A pointed clamp tip has to sit beside a fixed jaw, not on top of it, and this piece carries it there. Datum is the jaw's pivot: distances ahead, heights from its axis, y across.

The jaw's nose occupies y 0 to 10.4. It has a ledge 8.5 mm below the axis, from 46 to 57 ahead. On the ledge's front edge stands a hook, 3 mm thick and 4.5 high, with a 2 mm bevel on its inner top corner. At 46 a shoulder closes the ledge, and a buttress continues it out to y -8.5. An M5 thread enters the jaw's side at 51.5 ahead, 14 below.

The tip's M5 stud stands at 51.5 ahead, y -4.5. It reaches 6.5 mm below a spacer, whose underside lies 1 mm below the axis.

Loads at the tip, 12 mm above the axis: 2,400 N down or 890 N forward. Oily; 300 a year.

The tip stands 4.5 mm outside the ledge, so the seat needs two halves: a tongue that lies on the ledge, and a deep outer half that leans on the jaw's side. The outer half is 9 mm wide and 18.5 high; its foot is 5.5 mm below the side screw. If the ledge carries at its edge, 2,400 N pulls that screw with 2,400 x 4.5/5.5, about 2,000 N, which an M5 bears.

The tongue is 7.5 mm thick and notched over the hook with 0.05 mm of play. A forward pull of 890 N also tips the seat's foot against the buttress, so the hook takes 890 x 31.5/12.1, about 2,300 N: some 120 MPa on 2.2 x 9 mm. The notch has a 2.5 mm corner radius, which the hook's bevel clears.

The tip's M5 thread is 8.5 mm deep.

C45 is strong enough, mills easily from bar in three set-ups, and is blackened against rust.

The part in build123d (millimetres):

```python
"""Tip seat. Origin: the middle of its top face. It rests on the lower jaw's ledge and is screwed to its side."""

from math import radians, tan
from build123d import *

M5, M6, M8 = 5, 6, 8
PITCH = {M5: 0.8, M6: 1, M8: 1.25}
CLEAR = {M5: 5.5, M6: 6.6}
SMALL_LEAD = 0.3  # lead-in of pins and tapped holes
DRILL_POINT = 140
TIP_KEY_PLAY = 0.05
LOW_TOP_Z = -1
LOW_END_X = -57
SHOULDER_X = -46
LEDGE_Z = -8.5
HOOK_W = 3
HOOK_H = 4.5
SEAT_W, SEAT_BOTTOM_Z, SEAT_SCREW_Z = 18, -19.5, -14
GRIP_X, GRIP_Y = (LOW_END_X + SHOULDER_X) / 2, -4.5
SEAT_TAP = 8.5
HOOK_ROOM, HOOK_ROOM_R = 0.2, 2.5  # over the hook
HOOK_X, HOOK_Z = LOW_END_X + HOOK_W, LEDGE_Z + HOOK_H


def side(y):
    """The plane at y, with x and z as its axes; its normal is -y."""
    return Plane.XZ.offset(-y)


def on_near(y, *places):
    return [Location((x, y, z), (90, 0, 0)) for x, z in places]


def nearest(shapes, *points):
    return [shapes.sort_by_distance(point)[0] for point in points]


def half_section(*points):
    """A closed outline of (radius, z), to be revolved about z."""
    with BuildSketch(Plane.XZ) as outline:
        with BuildLine():
            Polyline(*points, close=True)
        make_face()
    return outline.sketch


def hole(*steps, lead=0, point=False):
    """The room of a hole that goes down from z = 0 in steps of (diameter, depth)."""
    points, top = [(0, 0)], 0
    for d, depth in steps:
        points += [(d / 2 + lead, 0), (d / 2, -lead)] if lead and not top else [(d / 2, -top)]
        points.append((d / 2, -depth))
        top = depth
    points.append((0, -top - point * d / 2 / tan(radians(DRILL_POINT / 2))))
    with BuildPart() as room:
        revolve(half_section(*points), Axis.Z)
    return room.part


def seat_tongue():
    """The half of the tip seat that lies on the ledge, between hook and shoulder."""
    end, flank = SHOULDER_X - GRIP_X, HOOK_X + TIP_KEY_PLAY - GRIP_X
    roof, ledge = HOOK_Z + HOOK_ROOM - LOW_TOP_Z, LEDGE_Z - LOW_TOP_Z
    with BuildSketch() as tongue:
        Polygon((end, 0), (-end, 0), (-end, roof), (flank, roof), (flank, ledge), (end, ledge), align=None)
        fillet(nearest(tongue.vertices(), (flank, roof)), HOOK_ROOM_R)
    return tongue.sketch


with BuildPart() as seat:
    Box(SHOULDER_X - LOW_END_X, SEAT_W / 2, LOW_TOP_Z - SEAT_BOTTOM_Z, align=(Align.CENTER, Align.MAX, Align.MAX))
    extrude(side(0) * seat_tongue(), amount=SEAT_W / 2, dir=(0, 1, 0))
    with Locations(*on_near(-SEAT_W / 2, (0, SEAT_SCREW_Z - LOW_TOP_Z))):
        add(hole((CLEAR[M5], SEAT_W / 2)), mode=Mode.SUBTRACT)
    with Locations((0, GRIP_Y, 0)):
        add(hole((M5, SEAT_TAP), (M5 - PITCH[M5], LOW_TOP_Z - SEAT_SCREW_Z), lead=SMALL_LEAD), mode=Mode.SUBTRACT)

result = seat.part
```
